This part clamps the air cap of a small spray gun onto the gun's nose. Measure from the nose's front face. The nose has an M17x0.75 male thread running 5.2 mm back, and the body's square shoulder stands 6.5 mm back. The cap's flange is 16 mm across and 4 mm thick, and lies on the face. Ahead of it the cap is a 14 mm cylinder up to 11 mm forward, then tapers; keep clear of the taper and the spray. Air at 6 bar can push the cap off with 120 N. Operators remove the cap often, with paint on their fingers, and need a way to free it with a tool when paint has stuck it. Solvent splashes, 5 to 80 °C. We need 1,500 a year.

The push is small, so grip and thread room set the sizes. I turn the nut from drawn, straight-knurled brass rod, 19 mm across, and nickel plate it against solvent and handling. The knurl is 0.25 mm deep, which leaves 0.75 mm of wall outside the 17 mm thread. 120 N on that ring of 42 mm² is only 3 MPa.

The front bore is 14.2 mm, so it passes the cap's cylinder and its inner shoulder bears on the flange. Behind the shoulder a 16.25 mm bore clears the flange. The last 6 mm are threaded, and about 4 mm of that lies over the nose. The nut is 12 mm long and ends 2.5 mm short of the body's shoulder, so it always clamps the cap first.

For a stuck nut, two key slots 2 mm wide and 2 mm deep cross the front face. The wall there is 4 mm thick, so 2 mm remains under them.

The model, in FreeCAD:

```python
"""Sleeve nut.

x runs back from the nut's front face; the nose's front face is at x = 8.
FLANGE_X and SLEEVE_X count from the air cap's tip, 17 mm ahead of the nose's face.
"""

import FreeCAD as App
import Part
from FreeCAD import Vector

M17_FINE_D, M17_FINE_PITCH = 17, 0.75
M17_FINE_CORE = M17_FINE_D - M17_FINE_PITCH  # tapping drill
BREAK = 0.2  # broken edge
KNURL_DEPTH = 0.25
CAP_D = 14
FLANGE_X = 13
SLEEVE_X, SLEEVE_L, SLEEVE_D, SLEEVE_EDGE, SLEEVE_RIDGES = 9, 12, 19, 0.8, 56
SLEEVE_SLOT_W, SLEEVE_SLOT_L = 2, 2
SLEEVE_TAP_L = 6

ORIGIN = Vector(0, 0, 0)
X_AXIS = Vector(1, 0, 0)


def straight_knurl(d, length, ridges):
    """Vee grooves along x."""
    r = d / 2
    outline = Part.makePolygon([
        Vector(0, r + KNURL_DEPTH, 0),
        Vector(0, r, KNURL_DEPTH),
        Vector(0, r - KNURL_DEPTH, 0),
        Vector(0, r, -KNURL_DEPTH),
        Vector(0, r + KNURL_DEPTH, 0),
    ])
    groove = Part.Face(outline).extrude(Vector(length, 0, 0))
    return [groove.rotated(ORIGIN, X_AXIS, (i + 0.5) * 360 / ridges) for i in range(ridges)]


outer_r = SLEEVE_D / 2
cap_r = (CAP_D + BREAK) / 2
core_x = FLANGE_X - SLEEVE_X
tap_x = SLEEVE_L - SLEEVE_TAP_L

profile = [
    Vector(0, cap_r, 0),
    Vector(0, outer_r - SLEEVE_EDGE, 0),
    Vector(SLEEVE_EDGE, outer_r, 0),
    Vector(SLEEVE_L - 2 * BREAK, outer_r, 0),
    Vector(SLEEVE_L, outer_r - 2 * BREAK, 0),
    Vector(SLEEVE_L, M17_FINE_D / 2, 0),
    Vector(tap_x, M17_FINE_D / 2, 0),
    Vector(tap_x, M17_FINE_CORE / 2, 0),
    Vector(core_x, M17_FINE_CORE / 2, 0),
    Vector(core_x, cap_r, 0),
]
nut = Part.Face(Part.makePolygon(profile + [profile[0]])).revolve(ORIGIN, X_AXIS, 360)
nut = nut.cut(straight_knurl(SLEEVE_D, SLEEVE_L, SLEEVE_RIDGES))

# two key slots
nut = nut.cut(
    Part.makeBox(
        2 * SLEEVE_SLOT_L,
        2 * SLEEVE_D,
        SLEEVE_SLOT_W,
        Vector(-SLEEVE_SLOT_L, -SLEEVE_D, -SLEEVE_SLOT_W / 2),
    )
)

result = nut.removeSplitter()
Part.show(result)
```
